This hub turns one six-dart drum and holds the darts' elastic bands until a fixed ramp pushes them off. Heights are from the mounting plate's face.

- Shaft: 8.9 mm, between a boss at 4.4 mm and a 12 mm head at 30.1 mm.
- Pinion: 9 full-height teeth, module 1.25, 25°, 25.6 mm away, from 4.2 to 9.2 mm high. Ratio 9 to 32.
- Tube: 40.2 mm bore, 42 mm outside, rear end at 17.5 mm. Inside are a rib 2 mm wide and 1 mm high, midway between two dart places, and 0.4 mm catches 6.5 mm from the end.
- Bands: six, 2 mm cord, pulling forward with 3 N at 29 mm radius.
- Ramp: pushes bands from 28 to 30.5 mm radius, up to 12.2 mm high. The drum turns clockwise, seen from the front.
- A 2 mm timing pin passes at 10.5 mm radius.
- Next drum's axis: 70.6 mm away.
- 200 a year.

Wheel, band seats and tube mount must keep their angles to one another, so they are one PLA print.

The wheel has 32 teeth of module 1.25. At 42 mm over the tips it stays inside the bands. Its teeth rise 0.8 module above the pitch circle, because full ones would foul the 9-tooth pinion.

In front lies a 56 mm flange with six prongs out to 33 mm radius, which leaves 4.6 mm to the next drum's. Each seat hooks back by 12° to a crest at 30 mm, so the pull holds the band in. Beyond the crest a 55° bevel lets it slip. The leading flank leans back by 25° and helps it outward.

A cup with a 1.4 mm wall enters the tube with 0.05 mm of interference. It has a slot for the rib and a groove for the catches.

The bore is reamed to 9 mm over 25.4 mm of length, which steadies the long drum. A 2.2 mm hole takes the timing pin. The hub is printed on its wheel, with supports under the flange.

CAD program (build123d, mm):

```python
"""Drum gear. Wheel, pronged flange and the cup that carries the tube; z runs forward from the mounting plate's face."""

from math import acos, cos, degrees, pi, radians, sin, tan
from build123d import *

PRESS = 0.05
RUN = 0.3
END_PLAY = 0.2
LEAD_IN = 0.4
TIMING_R, TIMING_HOLE = 10.5, 2.2  # there a 2 mm pin drops through each drum gear into the plate, at the right tooth only
BOSS_WALL, BOSS_H = 2.5, 0.4
PRESSURE_ANGLE = 25
WHEEL_TEETH = 32
FINE_MODULE = 1.25
STUB, BACKLASH = 0.8, 0.2  # in modules: the wheel's teeth are short and thin, the pinion's are full
GEAR_Z = BOSS_H + END_PLAY
IDLER_W = 3.6
WHEEL_Z = GEAR_Z + IDLER_W + 2 * END_PLAY
DRUM_BORE = 9
PLACES = 6
FLANGE_Z, FLANGE_D, FLANGE_T = 13, 56, 2
PRONG_R, PRONG_W, PRONG_T = 33, 3.8, 4.5
PRONG_SWEEP = 25  # the leading flank leans back, which helps the band outward
SEAT_HOOK, CREST_R, SLIP_BEVEL = 12, 30, 55  # the seat hooks back to a crest, so a band's pull holds it in; beyond the crest it slips off
STEP_D, CUP_L, CUP_WALL, SLEEVE_OD, BEARING_TOP = 45, 18.5, 1.4, 12, 30
TUBE_D = 42
TUBE_WALL = 0.9
KEY_W, KEY_H, KEY_ANGLE = 2, 1, 30  # the tube's rib, midway between two prongs
PIP_H = 0.4
PIP_L = 2.4
PIP_AT = 6.5
CREST_Z = FLANGE_Z - (CREST_R - FLANGE_D / 2) * tan(radians(SEAT_HOOK))
TUBE_Z = FLANGE_Z + PRONG_T
TUBE_BORE = TUBE_D - 2 * TUBE_WALL
ON_FLOOR = (Align.CENTER, Align.CENTER, Align.MIN)


def polar(r, angle, about=(0, 0)):
    return (about[0] + r * cos(radians(angle)), about[1] + r * sin(radians(angle)))


def rims(part, z, d):
    """The round edges of that diameter at that height."""
    return [e for e in part.edges().filter_by(GeomType.CIRCLE) if abs(e.arc_center.Z - z) < 1e-3 and abs(2 * e.radius - d) < 1e-3]


def gear_outline(teeth, module, addendum=1.0, thinning=0.0):
    """Involute spur gear with a tooth on +x; addendum and thinning are in modules."""
    pitch = module * teeth / 2
    base, tip, root = pitch * cos(radians(PRESSURE_ANGLE)), pitch + addendum * module, pitch - 1.25 * module
    involute = lambda r: tan(acos(base / r)) - acos(base / r)
    half = lambda r: degrees((pi / 2 - thinning) / teeth + involute(pitch) - involute(r))
    start = max(base, root)
    radii = [start + (tip - start) * (k / 5) ** 1.5 for k in range(6)]
    with BuildSketch() as outline:
        with BuildLine():
            for k in range(teeth):
                at, step = 360 * k / teeth, 360 / teeth
                for side in (-1, 1):
                    Spline([polar(r, at + side * half(r)) for r in radii])
                    if start > root:
                        Line(polar(root, at + side * half(start)), polar(start, at + side * half(start)))
                ThreePointArc(polar(tip, at - half(tip)), polar(tip, at), polar(tip, at + half(tip)))
                ThreePointArc(polar(root, at + half(start)), polar(root, at + step / 2), polar(root, at + step - half(start)))
        make_face()
    return outline.sketch


def key_slot(z, length):
    """Room for the tube's rib in a spigot."""
    with BuildPart() as slot:
        with Locations(Location((*polar(TUBE_BORE / 2, KEY_ANGLE), z), (0, 0, KEY_ANGLE))):
            Box(2 * (CUP_WALL + KEY_H), KEY_W + RUN, length, align=ON_FLOOR)
    return slot.part


def pip_section(z, play=0.0):
    """A catch, or with play its groove, in a plane through the drum's axis."""
    wall, crest = TUBE_BORE / 2 + PIP_H, TUBE_BORE / 2 - PIP_H - play
    root, land = PIP_L / 2 + PIP_H, PIP_L / 2 - PIP_H
    with BuildSketch(Plane.XZ) as section:
        Polygon((wall, z - root), (wall, z + root), (crest, z + land), (crest, z - land), align=None)
    return section.sketch


def prong():
    """Points to +x, with its swept flank toward -y. Its rear face is the band's seat."""
    tip, root, edge = (PRONG_R - PRONG_W / 2, 0), TUBE_D / 2 - CUP_WALL, FLANGE_D / 2
    flank, outer = polar(PRONG_W / 2, PRONG_SWEEP - 90, tip), PRONG_R + 1
    lead = flank[1] - (flank[0] - edge) * tan(radians(PRONG_SWEEP))
    with BuildPart() as finger:
        with BuildSketch(Plane.XY.offset(CREST_Z)):
            with BuildLine():
                Polyline(polar(PRONG_W / 2, 90, tip), (root, PRONG_W / 2), (root, lead), (edge, lead), flank)
                ThreePointArc(flank, (PRONG_R, 0), polar(PRONG_W / 2, 90, tip))
            make_face()
        extrude(amount=TUBE_Z - CREST_Z, dir=(0, 0, 1))
        with BuildSketch(Plane.XZ):
            Polygon((0, FLANGE_Z), (0, 0), (outer, 0), (outer, CREST_Z + (outer - CREST_R) * tan(radians(SLIP_BEVEL))),
                    (CREST_R, CREST_Z), (edge, FLANGE_Z), align=None)
        revolve(axis=Axis.Z, mode=Mode.SUBTRACT)
    return finger.part


cup, floor = TUBE_BORE + PRESS, FLANGE_Z + FLANGE_T
with BuildPart() as hub:
    extrude(Plane.XY.offset(WHEEL_Z) * gear_outline(WHEEL_TEETH, FINE_MODULE, STUB, BACKLASH), amount=FLANGE_Z - WHEEL_Z, dir=(0, 0, 1))
    with Locations((0, 0, FLANGE_Z)):
        Cylinder(FLANGE_D / 2, FLANGE_T, align=ON_FLOOR)
        Cylinder(STEP_D / 2, PRONG_T, align=ON_FLOOR)
        Cylinder(cup / 2, PRONG_T + CUP_L, align=ON_FLOOR)
    chamfer(rims(hub, TUBE_Z + CUP_L, cup), LEAD_IN)
    revolve(pip_section(TUBE_Z + PIP_AT, PRESS), Axis.Z, mode=Mode.SUBTRACT)
    with PolarLocations(0, PLACES):
        add(prong())
    with Locations((0, 0, floor)):
        Cylinder(cup / 2 - CUP_WALL, PRONG_T + CUP_L, align=ON_FLOOR, mode=Mode.SUBTRACT)
        Cylinder(SLEEVE_OD / 2, BEARING_TOP - floor, align=ON_FLOOR)
    chamfer(rims(hub, floor, SLEEVE_OD), BOSS_WALL)
    with Locations((0, 0, BEARING_TOP)):
        Hole(DRUM_BORE / 2)
    chamfer(rims(hub, WHEEL_Z, DRUM_BORE) + rims(hub, BEARING_TOP, DRUM_BORE), RUN)
    with Locations((TIMING_R, 0, floor)):
        Hole(TIMING_HOLE / 2)
    add(key_slot(TUBE_Z, CUP_L), mode=Mode.SUBTRACT)

result = hub.part
```
